- Top half of the free-flooding fairing of a small underwater vehicle; 3,000 a year.
- Datum: x aft from the nose, y to starboard, z up from the parting plane (mm).
- Lower shell: same outline, 264 wide at x 132 (across the openings for the front thrusters) and 203 at x 204. Its lip stands 2 high, 1.35 inside the skin. Screws rise at (86, ±116), (190, ±94), (268, ±84), (361, ±27).
- Nose piece: seam from x 38 on the centre line to x 57 at y ±92.
- Two thrusters, 70 across and 40 long, centred at (227, ±112, 47.5), each push 15 N along x. Their feet take screws from below at (215 and 239, ±67) and (202 and 252, ±87), z 5.3.
- Four more thrusters of that size stand on the lower shell and reach up into this one: at (132, ±126, 11), tops leaning 27° inboard, and at (324, ±88, -16), tops leaning 27° outboard. Water runs through them from top to bottom, so this shell stays open above them.
- Tail wing: two M4 bolts at (331.5, ±4.6, 36), leaning 35° aft. It passes on a 142 N haul.
- Tether socket: on the x axis, half in each shell, through a 3 thick wall that ends at x 383. Body M16; inside the wall a flange 22 across and 5 thick, with two flats 18 apart; a nut outside.
- A dry tube of 88 diameter lies on the x axis.
- A foam float, glued in, fills the middle of the roof from x 100 to 232. Its arms, beyond y ±22, reach on to x 50 and 286.
- Trapped air must escape at launch. Seawater, sun, knocks.

The shell carries two thrusters and the hauling load and must shrug off knocks, so I mould it in PC-ABS with a 2.5 mm wall and paint it. Everything draws along z, from a two-plate mould.

Each thruster stands on four posts. Its push has a lever of 47.5 - 5.3 = 42 mm, or 633 N mm. If only the posts 50 mm apart worked, each would see 13 N. Webs, 1.4 mm thick at their free edge and up to 2 mm at the skin, tie the inner two posts to each other and all four to the skin. A notch in the skin lets each duct in with less than 1 mm before and behind it.

Under the wing a thick pad is faced square to the bolts, so their heads sit flat. Those two holes lean 35° to the draw, so they are drilled afterwards.

A rebate drops over the lower shell's lip. Two ribs at x 97 and 235 rest on the dry tube. Fourteen small vents behind the middle let out the air that reaches them. Alone they don't empty the roof: inside, it lies at z 47 at the first of them, but near z 52 just before and behind the float. With them only, a level vehicle keeps up to 5 mm of air behind the float, and up to 8 mm before it, where the only way to them leads over the dry tube at z 44. So four more vents of 4 mm open the roof at (92, ±12) and (241, ±12), clear of the float and of the two ribs. About 2 mm of air can still stay in the narrow slits between the ribs and the float.

CAD program (build123d, mm):

```python
"""Upper shell."""

import math
from bisect import bisect
from functools import cache
from itertools import accumulate
from build123d import *

SIDES = (1, -1)  # starboard, port
DRAFT, SHUT_OFF = 1, 3  # of walls, and of edges where the halves of a mould meet
GAP = 0.3  # seam between mouldings
PILOT_29 = 2.3
CLEAR_4 = 4.5
ROOT_R = 0.6
HULL = [(2, 17, 12, 9, 6, 6, 0), (6, 32, 19, 22, 11, 11, 0), (14, 48, 27, 38, 16, 18, 0), (25, 62, 33.5, 60, 20, 25, 0),
        (35, 70, 38.5, 77, 23, 29, 0), (46, 77, 43, 93, 26, 32, 0), (56, 82, 46.5, 110, 29, 34, 0), (68, 87, 49.5, 122, 33, 36, 0.3),
        (84, 92, 52.5, 128, 38, 38, 1), (106, 97, 55.5, 131, 43, 40, 1.5), (132, 100, 57.5, 132, 46, 41, 1.8), (158, 101, 58, 128, 44, 41, 2),
        (181, 101, 58, 116, 38, 40, 2), (204, 101, 57, 98, 30, 39, 2), (230, 100, 55, 85, 25, 36, 1.6), (260, 98, 52, 80, 22, 33, 0.7),
        (290, 93, 47, 75, 20, 29, 0), (320, 83, 40, 66, 16, 24, 0), (345, 70, 32.5, 52, 13, 20, 0), (362, 55, 25, 40, 10, 16, 0),
        (373, 39, 18, 26, 7, 11, 0), (379, 22, 11, 12, 4, 6, 0), (381, 10, 5.5, 3, 1, 3, 0)]
BODY_FULL, SHOULDER_FULL, BLEND = 2.1, 2.8, 6  # superellipse powers, and the fillet between the two
CREASE = 3.5  # width of the chamfer beside the crown panel
WALL = 2.5
LIP = 2
REBATE_INSET = 1.15
SEAM = [(74, -140), (57, -92), (42, -45), (38, 0), (42, 45), (57, 92), (74, 140)]  # bezel to shells, in plan
TAIL_X = 383
TAIL_BOSS_D = 28
SOCKET_D = 16
TAIL_WALL, SOCKET_FLANGE, SOCKET_FLATS, SOCKET_KEY = 3, (22, 5), 18, 3  # two ribs in each shell key the flats of the flange; the nut outside clamps both shells
VENT_X, VENT_PITCH = 274, (7.6, 9.2)
VENT_ROWS = [(2.5, 4, 4, 2.5), (2.5, 4, 4, 2.5), (2, 3.5, 3.5, 2), (0, 2, 2, 0)]
FLOAT_VENTS = [(x, s * 12) for x in (92, 241) for s in SIDES]  # where the roof is highest, before and behind the foam float
SHELL_SCREWS = [(x, s * y) for x, y in ((86, 116), (190, 94), (268, 84), (361, 27)) for s in SIDES]
GUSSET = 13  # braces each pillar of a duct
CRADLE_X, CRADLE_HALF = {1: (97, 235), -1: (97, 201, 235)}, {1: 20, -1: 28}  # ribs on the dry tube, and half their width: 1 is this shell, -1 the lower one
WING_AT, WING_LEAN = (349, 0, 61), 35
POST_LENGTH, SEAT_SLOPE = 30.5, 17
WING_BOLT_Y = 4.6
WING_BOLT_FACE = 5.5
CANT, MID_CLOCK = 27, 35
FRONT_AT, MID_AT, REAR_AT = (132, 126, 11), (227, 112, 47.5), (324, 88, -16)
DUCT_R = 35
DUCT_MOUTH_R = 32
DUCT_HALF = 20
TONGUE, TONGUE_PITCH, TONGUE_REACH, TONGUE_TAIL, MID_SCREW_Y = 3, 24, 13, 16, 67
EAR_OUT = 20
EAR_PITCH = 50
EAR_RIB = 6
PYLON_DRAFT = 0.55
WEB = 1.4
TUBE_R = 44


def sin(a):
    return math.sin(math.radians(a))


def cos(a):
    return math.cos(math.radians(a))


def tan(a):
    return math.tan(math.radians(a))


def outline(points, plane=Plane.XY):
    """A closed sketch through points; a third number is the radius of the arc that ends there (positive: clockwise)."""
    with BuildSketch(plane, mode=Mode.PRIVATE) as sketch:
        with BuildLine():
            for a, b in zip(points, [*points[1:], points[0]]):
                RadiusArc(a[:2], b[:2], b[2]) if len(b) > 2 else Line(a[:2], b)
        make_face()
    return sketch.sketch


def turned(profile):
    """A profile of (radius, z), revolved about Z."""
    with BuildPart(mode=Mode.PRIVATE) as body:
        revolve(outline(profile, Plane.XZ), Axis.Z)
    return body.part


def prism(points, start, end, plane=Plane.XY, taper=0):
    """An outline extruded from start to end; with a taper its straight sides lean in by that angle."""
    with BuildPart(mode=Mode.PRIVATE) as body:
        if taper:
            loft([outline(points, plane.offset(start)), outline(inset_by(points, abs(end - start) * tan(taper)), plane.offset(end))], ruled=True)
        else:
            extrude(outline(points, plane.offset(min(start, end))), abs(end - start), dir=plane.z_dir)
    return body.part


def inset_by(points, depth):
    """The corners of a polygon whose sides lie that much further in."""
    corners = [Vector(p) for p in points]
    turn = math.copysign(1, sum(a.cross(b).Z for a, b in zip(corners, corners[1:] + corners[:1])))
    normals = [Vector(0, 0, turn).cross(b - a).normalized() for a, b in zip(corners, corners[1:] + corners[:1])]
    return [tuple(p + (m + n) * (depth / (1 + m.dot(n))))[:2] for p, m, n in zip(corners, normals[-1:] + normals, normals)]


def post(at, tip, root, d, draft=DRAFT):
    """A drafted boss or core pin along Z, d across at its tip."""
    return Solid.make_cone(d / 2, d / 2 + abs(root - tip) * tan(draft), abs(root - tip), Plane((*at, tip), z_dir=(0, 0, root - tip)))


def rod(at, z0, z1, d):
    return Solid.make_cylinder(d / 2, abs(z1 - z0), Plane((*at, min(z0, z1))))


def slab(x0, x1, y0, y1, z0, z1):
    return Solid.make_box(abs(x1 - x0), abs(y1 - y0), abs(z1 - z0), Plane((min(x0, x1), min(y0, y1), min(z0, z1))))


def pad(at, tip, root, w, h, r=0, draft=DRAFT):
    """A drafted rectangular rib, pad or pocket along Z, w x h at its tip."""
    with BuildPart(mode=Mode.PRIVATE) as body:
        for z, grow in ((tip, 0), (root, abs(root - tip) * tan(draft))):
            with BuildSketch(Plane((*at, z))):
                RectangleRounded(w + 2 * grow, h + 2 * grow, r + grow) if r else Rectangle(w + 2 * grow, h + 2 * grow)
        loft(ruled=True)
    return body.part


ALONG_X = Plane.YZ.location  # lays a feature's Z along the hull: its x, y are the hull's y, z


def thruster_place(kind, side):
    (x, y, z), axis, inboard = {"front": (FRONT_AT, (0, -side * sin(CANT), cos(CANT)), (0, -side * cos(CANT), -sin(CANT))),
                                "middle": (MID_AT, (1, 0, 0), (0, -side * cos(MID_CLOCK), -sin(MID_CLOCK))),
                                "rear": (REAR_AT, (0, side * sin(CANT), cos(CANT)), (0, -side * cos(CANT), sin(CANT)))}[kind]
    return Plane((x, side * y, z), x_dir=inboard, z_dir=axis).location


def tongue_place(kind):
    """The top of a duct's mounting tongue, between its screws, in the starboard thruster's frame. It lies level in the hull."""
    place = thruster_place(kind, 1)
    root = (place * Pos(DUCT_R, 0, 0)).position
    at = (root.X, MID_SCREW_Y, LIP + GAP + TONGUE) if kind == "middle" else (root.X, root.Y - TONGUE_REACH, root.Z + TONGUE / 2)
    return place.inverse() * Plane(at, x_dir=(0, -1, 0), z_dir=(0, 0, 1)).location


KINDS = ("front", "middle", "rear")
THRUSTERS = [(kind, side) for kind in KINDS for side in SIDES]
TONGUE_SCREWS = {kind: [(0, s * TONGUE_PITCH / 2) for s in SIDES] + ([(-EAR_OUT, s * EAR_PITCH / 2) for s in SIDES] if kind == "middle" else [(TONGUE_TAIL, 0)]) for kind in KINDS}
SCREWS_OF = {(kind, side): [(p.X, side * p.Y, p.Z) for at in TONGUE_SCREWS[kind] for p in [(thruster_place(kind, 1) * tongue_place(kind) * Pos(at)).position]] for kind, side in THRUSTERS}
MID_SCREWS = SCREWS_OF["middle", 1] + SCREWS_OF["middle", -1]  # these go up into the upper shell
WING_POST = Rot(0, WING_LEAN, 0) * Pos(0, 0, -POST_LENGTH)  # the foot of the post, in the wing's frame
WING_SEAT = Pos(WING_POST.position) * Rot(0, SEAT_SLOPE, 0)


def quarter(row):
    """Points of one quarter section, from the parting line up to the crown."""
    x, body_w, body_h, wing_w, wing_h, panel, _ = row
    fine = []
    for k in range(361):
        c, s = abs(cos(k / 4)), sin(k / 4)
        a, b = (((c / w) ** n + (s / h) ** n) ** (-1 / n) for w, h, n in ((body_w, body_h, BODY_FULL), (wing_w, wing_h, SHOULDER_FULL)))
        r = max(a, b) + max(BLEND - abs(a - b), 0) ** 2 / (4 * BLEND)
        fine.append(Vector(x, r * c * (1 - r * s * tan(2 * DRAFT) / max(body_w, wing_w)), r * s))
    run = [0, *accumulate((b - a).length for a, b in zip(fine, fine[1:]))]
    edge = run[-1] - panel
    spots = [(edge - min(CREASE, panel / 4)) * k / 12 for k in range(13)] + [edge, edge + panel / 2]
    return [fine[i] + (fine[i + 1] - fine[i]) * ((s - run[i]) / (run[i + 1] - run[i])) for s in spots for i in [bisect(run, s) - 1]] + [Vector(x, 0, body_h)]


def heading(line, k):
    """The direction of a line of points at its point k."""
    if k in (0, len(line) - 1):
        return line[max(k, 1)] - line[max(k, 1) - 1]
    back, ahead = line[k] - line[k - 1], line[k + 1] - line[k]
    return back * (ahead.length / back.length) + ahead * (back.length / ahead.length)


@cache
def arches(inset):
    """The upper half of each section, starboard to port, on the skin or that far inside it."""
    grid = [q + [Vector(p.X, -p.Y, p.Z) for p in q[-2::-1]] for q in map(quarter, HULL)]
    if not inset:
        return [[p + Vector(0, 0, row[6] * (13 <= j <= 17)) for j, p in enumerate(arch)] for row, arch in zip(HULL, grid)]
    inner = [[p - heading(arch, j).cross(heading([a[j] for a in grid], i)).normalized() * inset for j, p in enumerate(arch)] for i, arch in enumerate(grid)]
    ends = {0: HULL[0][0] + inset, len(HULL) - 1: HULL[-1][0] - inset}
    return [[Vector(ends.get(i, p.X), p.Y, p.Z * (0 < j < 30)) for j, p in enumerate(arch)] for i, arch in enumerate(inner)]


def curve(points):
    return Edge.make_spline(points, parameters=list(range(len(points))))


@cache
def hull(side, inset=0):
    """The hull above (1) or below (-1) the parting line, or whole (0). With an inset it is the room inside, which reaches past the parting."""
    wires = []
    for arch in arches(inset):
        edges = []
        for way in (side,) if side else SIDES:
            p = [Vector(q.X, q.Y, way * q.Z) for q in arch]
            edges += [curve(p[:13]), Edge.make_line(p[12], p[13]), curve(p[13:18]), Edge.make_line(p[17], p[18]), curve(p[18:])]
        past = Vector(0, 0, -2 * LIP * side)
        back = [] if not side else [arch[-1], arch[-1] + past, arch[0] + past, arch[0]] if inset else [arch[-1], arch[0]]
        wires.append(Wire(edges + [Edge.make_line(a, b) for a, b in zip(back, back[1:])]))
    return Solid.make_loft(wires)


def hull_plan(inset, z0, z1):
    """The plan of the parting line, that far inside the skin."""
    floor = hull(1, inset).faces().sort_by(Axis.Z)[0]
    return Solid.extrude(Pos(0, 0, 2 * LIP + z0) * Face(floor.outer_wire()), (0, 0, z1 - z0))


def ahead_of_seam(side, shift, start=-4):
    """All that lies before the bezel's seam, above (1) or below (-1) the parting line."""
    lean = Vector(tan(SHUT_OFF), 0, side)
    with BuildPart(mode=Mode.PRIVATE) as nose:
        with BuildSketch(Plane(Vector(shift, 0, 0) + lean * start)):
            with BuildLine():
                Spline(*SEAM)
                Polyline(SEAM[-1], (-20, SEAM[-1][1]), (-20, SEAM[0][1]), SEAM[0])
            make_face()
        extrude(amount=75, dir=lean)
    return nose.part


def bay(r, z0, z1):
    """Room for a duct or its jet, open away from the hull, in the thruster's frame."""
    return prism([(-60, -r - 2), (0, -r), (r, 0, -r), (0, r, -r), (-60, r + 2)], z0, z1)


def scoops(side, r, start):
    """The scoops that lead water to the canted ducts: over the front pair, and under the rear pair."""
    return [thruster_place("front" if side > 0 else "rear", s) * bay(r, side * start, side * 90) for s in SIDES]


def duct_bays(side):
    """Where the ducts stand in a shell."""
    covered, crossing = ("front", "rear")[::side]
    rim = bay(DUCT_R + GAP, 0, side * (DUCT_HALF + GAP)).faces().sort_by(Axis.Z)[-(side > 0)]
    return ([Solid.extrude(thruster_place(covered, s) * rim, (0, 0, -side * 70)) for s in SIDES]
            + [thruster_place(crossing, s) * bay(DUCT_R + GAP, -70, 70) for s in SIDES])


def tail_boss(side):
    return (ALONG_X * post((0, 0), TAIL_X, TAIL_X - 16, TAIL_BOSS_D, 6)) & slab(300, 400, -30, 30, 0, side * 30)


def socket_keys(side):
    """The ribs on both sides of the tether socket's flange."""
    return [pad((TAIL_X - TAIL_WALL - SOCKET_FLANGE[1] / 2, s * (SOCKET_FLATS + SOCKET_KEY + 0.3) / 2), 0, side * 20, SOCKET_FLANGE[1] + 1, SOCKET_KEY, draft=0.55) for s in SIDES]


def tail_bore():
    face = TAIL_X - TAIL_WALL
    return ALONG_X * turned([(0, TAIL_X - 22), (11.5, TAIL_X - 22), (11.5, face), (SOCKET_D / 2 + 0.1, face + 0.1), (SOCKET_D / 2 + 0.1, TAIL_X + 2), (0, TAIL_X + 2)])


def cradles(side):
    tube = ALONG_X * rod((0, 0), 0, TAIL_X, 2 * TUBE_R + 0.1)
    return [pad((x, 0), side * 36, side * 62, 1.6, 2 * CRADLE_HALF[side], draft=0.6) - tube for x in CRADLE_X[side]]


def pylon_taper(x):
    """How far the faces of a middle duct's tongue have drawn in at the hull's x."""
    return abs(x - MID_AT[0]) * tan(PYLON_DRAFT)


def pylon_posts():
    """Four posts carry each middle duct. Webs tie the inner pair to each other and to the crown, and the outer pair to the side."""
    top = LIP + GAP + TONGUE
    return [*[post((x, y), z + 0.02 - pylon_taper(x), 50, 6, 0.55) for x, y, z in MID_SCREWS],
            *[pad((MID_AT[0], s * MID_SCREW_Y), top + 1, 50, TONGUE_PITCH, WEB, draft=0.55) for s in SIDES],
            *[pad((MID_AT[0] + end * TONGUE_PITCH / 2, s * MID_SCREW_Y), top + 1.5, 50, WEB, GUSSET - 1, draft=0.55) for s in SIDES for end in SIDES],
            *[pad((MID_AT[0] + end * EAR_PITCH / 2, s * (MID_SCREW_Y + EAR_OUT + 4)), top + EAR_RIB + 0.5, 50, WEB, 2 * GUSSET, draft=0.55) for s in SIDES for end in SIDES]]


def upper_shell_outside():
    with BuildPart(mode=Mode.PRIVATE) as shell:
        add(hull(1))
        add(tail_boss(1))
        add([ahead_of_seam(1, GAP / 2), *scoops(1, DUCT_MOUTH_R, DUCT_HALF - 1), Pos(WING_AT) * WING_SEAT * slab(-30, 30, -30, 30, 0, 9)], mode=Mode.SUBTRACT)
    return shell.part


def upper_shell_windows():
    """The notches for the middle ducts, and the vents."""
    return [*[pad((MID_AT[0], s * MID_AT[1]), -1, 60, 2 * (DUCT_HALF + GAP), 2 * (DUCT_R + GAP), 1, 0.6) for s in SIDES],
            *[post((VENT_X + i * VENT_PITCH[0], (j - 1.5) * VENT_PITCH[1]), 40, 54, d) for i, row in enumerate(VENT_ROWS) for j, d in enumerate(row) if d],
            *[post(at, 48, 58, 4) for at in FLOAT_VENTS]]  # the crown stands higher here


def upper_shell_inside():
    with BuildPart(mode=Mode.PRIVATE) as room:
        add(hull(1, WALL))
        bolt_seat = Pos(WING_AT) * WING_POST * pad((0, 0), -WING_BOLT_FACE, 3, 10, 20, 4, WING_LEAN + 3)
        add([*scoops(1, DUCT_MOUTH_R + WALL, DUCT_HALF - 2), bolt_seat, *[post(at, 0, 40, 6) for at in SHELL_SCREWS]], mode=Mode.SUBTRACT)
        fillet(room.edges(Select.NEW), ROOT_R)
        add([*cradles(1), *pylon_posts()], mode=Mode.SUBTRACT)
        add(hull_plan(REBATE_INSET, -1, LIP + GAP) - [post(at, 0, 40, 6) for at in SHELL_SCREWS])
        add([tail_bore(), *duct_bays(1), *[post(at, 14, -1, PILOT_29 - 0.15, 0.55) for at in SHELL_SCREWS],
             *[post((x, y), z + 13, z - 1, PILOT_29 - 0.15, 0.55) for x, y, z in MID_SCREWS]])
        add(socket_keys(1), mode=Mode.SUBTRACT)
    return room.part


def wing_bolt_holes(z0, z1):
    return [WING_POST * rod((0, s * WING_BOLT_Y), z0, z1, CLEAR_4) for s in SIDES]


with BuildPart() as shell:
    add(upper_shell_outside())
    add(upper_shell_windows(), mode=Mode.SUBTRACT)
    add(upper_shell_inside(), mode=Mode.SUBTRACT)
    add([Pos(WING_AT) * hole for hole in wing_bolt_holes(-8, 4)], mode=Mode.SUBTRACT)

result = shell.part
```
